The front housing of a drone's tilting camera sits on a pedestal and swings from level to 90° down. Take the tilt axis at the drone's centre plane as datum. The pedestal's top is 2.4 mm below it, with two 1.6 mm dowels, 1.2 mm high, 4.8 mm ahead of and behind the axis, and two 1.7 mm screws 3.2 mm to each side, 0.9 mm behind it. The camera module is an 8.4 mm square block from 2.1 to 5.7 mm ahead; a 7 mm collar runs on to 7.7 mm ahead, its 5 mm lens barrel to 7.9 mm and the domed glass on the barrel to 8.9 mm, and the optical axis is 1.9 mm right, seen from the front, and 5.2 mm up. A rear lid closes the housing 7.5 mm behind the axis, and its ribs receive the screws. There is 11.1 mm of room on each side, and the nose's underside passes 18.6 mm above the axis. The lens must survive being set down on its face. 100,000 a year.

Aim and lens protection settle the shape. I mould an ABS box 21.6 mm wide and 16.4 mm high with 1.35 mm walls, open at the back for the module. Its upper rear corner swings on a radius of 15.9 mm at most, so it passes under the nose.

Two dowel holes in the floor, 9.6 mm apart, aim the box, and two 2 mm holes let the screws through to the lid's ribs. The same screws thus hold case, lid and pedestal together.

Inside, two ribs stand 8.4 mm apart and keep the square module level while its glue sets. The barrel enters a 5.2 mm bore.

A bezel stands 1.4 mm proud of the face, which leaves the barrel's end 4.4 mm and the top of its glass 3.4 mm behind the rim, so a table touches the rim first. The opening round the lens widens forward in four steps. Seven shallow grooves mark the top. The cavity leaves forward, and a slide from below cores the floor's holes.

CAD program (build123d, mm):

```python
"""Camera case, in the drone's coordinates: the tilt axis runs along x through y = -75.5, z = 23.3; ahead is -y, up is +z, and +x is right seen from the front."""

import math
from build123d import *

DRAFT = 1
FINE_DRAFT = 0.6  # ribs, pins, bores and long slides
CLEAR_D = 2
TILT_Y = -75.5
CAMERA_Z, CAMERA_HALF, CAMERA_HEIGHT, CAMERA_REAR, CAMERA_FACE, BEZEL_Y = 29.1, 10.8, 16.4, -68, -86.2, -87.8
CAMERA_BOTTOM = CAMERA_Z - CAMERA_HEIGHT / 2
LENS_X = 1.9
LENS_Z = 28.5
LENS_D = 5
CAMERA_SCREWS = [(-3.2, -74.6), (3.2, -74.6)]
CAMERA_DOWELS, DOWEL_D = [(0, TILT_Y - 4.8), (0, TILT_Y + 4.8)], 1.6
MODULE_BACK, MODULE_HALF = -77.6, 4.2


def level(axis, at):
    """The sketch plane square to an axis: (y, z) across x, (x, z) across y, (x, y) across z."""
    return {"x": Plane.YZ.offset(at), "y": Plane.XZ.offset(-at), "z": Plane.XY.offset(at)}[axis]


def lean(height, draft=DRAFT):
    return abs(height) * math.tan(math.radians(draft))


def rect(x0, x1, y0, y1, r=0):
    return [(x0, y0, r), (x1, y0, r), (x1, y1, r), (x0, y1, r)]


def outline(corners, inset=0):
    """The edges of a closed outline through corners (x, y) or (x, y, radius), moved inward by inset."""
    points = [Vector(*c[:2]) for c in corners]
    if sum(a.cross(b).Z for a, b in zip(points, points[1:] + points[:1])) < 0:
        return outline(corners[::-1], inset)
    turns = []
    for k, corner in enumerate(corners):
        into, out = (points[k] - points[k - 1]).normalized(), (points[(k + 1) % len(points)] - points[k]).normalized()
        bend = math.atan2(into.cross(out).Z, into.dot(out))
        inward = Vector(-into.Y - out.Y, into.X + out.X).normalized()
        tip, side = points[k] + inward * (inset / math.cos(bend / 2)), math.copysign(1, bend)
        radius = max(corner[2] - side * inset, 0.15) if corner[2:] and corner[2] else 0
        reach = radius * math.tan(abs(bend) / 2)
        turns.append((tip - into * reach, tip + inward * (side * radius * (1 / math.cos(bend / 2) - 1)), tip + out * reach))
    edges = []
    for (start, middle, end), following in zip(turns, turns[1:] + turns[:1]):
        if (end - start).length > 1e-6:
            edges.append(Edge.make_three_point_arc(start, middle, end))
        if (following[0] - end).length > 1e-6:
            edges.append(Edge.make_line(end, following[0]))
    return edges


def stacked(corners, steps, axis="z"):
    """A solid through the outline at each of steps (place along the axis, inset); its walls are planes and cones."""
    rings = [[level(axis, at) * edge for edge in outline(corners, inset)] for at, inset in steps]
    faces = [Face(Wire(rings[0])), Face(Wire(rings[-1]))]
    for a, b in (pair for lower, upper in zip(rings, rings[1:]) for pair in zip(lower, upper)):
        if a.geom_type == GeomType.LINE:
            faces.append(Face(Wire.make_polygon([a @ 0, a @ 1, b @ 1, b @ 0])))
        elif (a.arc_center - b.arc_center).cross(a.normal()).length < 1e-7:
            faces.append(Face.revolve(Edge.make_line(a @ 0, b @ 0), math.degrees(a.length / a.radius), Axis(a.arc_center, (a % 0).cross(a % 0.1))))
        else:
            faces.append(Face.make_surface_from_curves(a, b))
    return Solid(Shell(faces)).fix()


def prism(corners, start, end, draft=DRAFT, axis="z", inset=0, edge=0):
    """An outline extruded from start to end, narrowing by draft, with a chamfer of edge at the end."""
    shoulder = end - math.copysign(edge, end - start)
    steps = [(start, inset), (shoulder, inset + lean(shoulder - start, draft))]
    return stacked(corners, steps + ([(end, steps[1][1] + edge)] if edge else []), axis)


def slab(corners, start, end, axis="z", inset=0):
    return prism(corners, start, end, 0, axis, inset)


def turned(steps, at=(0, 0), axis="z"):
    """A round body about an axis through at, from steps (diameter, place along the axis); its seam lies off the main planes."""
    sign = -1 if axis == "y" else 1
    points = [(0, steps[0][1]), *steps, (0, steps[-1][1])]
    profile = Face(Wire.make_polygon([(d / 2, 0, sign * along) for d, along in points]))
    return level(axis, 0) * Solid.revolve(profile, 360, Axis.Z).rotate(Axis.Z, 17).translate(Vector(*at))


def peg(at, d, start, end, draft=FINE_DRAFT, axis="z", edge=0):
    """A boss, pin or hole of diameter d at start that narrows by draft toward its end, and is chamfered there by edge."""
    tip = d - 2 * lean(end - start, draft)
    ends = [(tip, end - math.copysign(edge, end - start)), (tip - 2 * edge, end)] if edge else [(tip, end)]
    return turned([(d, start), *ends], at, axis)


CAMERA = rect(-CAMERA_HALF, CAMERA_HALF, CAMERA_BOTTOM, CAMERA_BOTTOM + CAMERA_HEIGHT, 4)
HOOD = rect(LENS_X - 5.5, LENS_X + 5.1, LENS_Z - 4.3, LENS_Z + 4.7, 2)


def camera_form(wall=0):
    """The camera's case, drawn in toward its face; with wall, the room in it."""
    steps = [(CAMERA_REAR, 0), (-80, 0.13), (-83, 0.35), (CAMERA_FACE + wall, 0.95 - 0.25 * wall)]
    return stacked(CAMERA, [(y, inset + wall) for y, inset in steps], "y")


def camera_recesses():
    cuts = [prism(CAMERA, BEZEL_Y, CAMERA_FACE - 0.2, 8, "y", inset=2.5)]
    cuts += [slab(HOOD, CAMERA_FACE - 0.3, CAMERA_FACE + 0.35 + 0.55 * k, "y", inset=0.3 * k) for k in range(4)]
    cuts += [peg((LENS_X, LENS_Z), LENS_D + 0.2, CAMERA_FACE, CAMERA_FACE + 3.3, 0, "y")]
    top = CAMERA_BOTTOM + CAMERA_HEIGHT
    return cuts + [prism(rect(1.8 * k - 0.55, 1.8 * k + 0.55, top - 0.52, top + 1), -84.5, TILT_Y, FINE_DRAFT, "y") for k in range(-3, 4)]


def camera_floor_holes():
    return [peg(at, CLEAR_D, CAMERA_BOTTOM - 0.5, CAMERA_BOTTOM + 1.7, 0) for at in CAMERA_SCREWS] + [peg(at, DOWEL_D + 0.1, CAMERA_BOTTOM - 0.5, CAMERA_BOTTOM + 1.7, 0) for at in CAMERA_DOWELS]


CAMERA_WALL = 1.35

with BuildPart() as case:
    add(camera_form())
    add(prism(CAMERA, CAMERA_FACE + 0.2, BEZEL_Y, DRAFT, "y", inset=1.15, edge=0.35))
    add(camera_form(CAMERA_WALL), mode=Mode.SUBTRACT)
    add(prism(HOOD, CAMERA_FACE + 1, CAMERA_FACE + 3, 12, "y", inset=-0.9))  # behind the hood
    # two ribs hold the module's square body level
    add([prism(rect(LENS_X + s * MODULE_HALF, LENS_X + s * (MODULE_HALF + 1.3), LENS_Z - MODULE_HALF, LENS_Z + MODULE_HALF), CAMERA_FACE + 1, MODULE_BACK - 0.6, FINE_DRAFT, "y", edge=0.3) for s in (-1, 1)])
    add(camera_recesses() + camera_floor_holes(), mode=Mode.SUBTRACT)

result = case.part
```
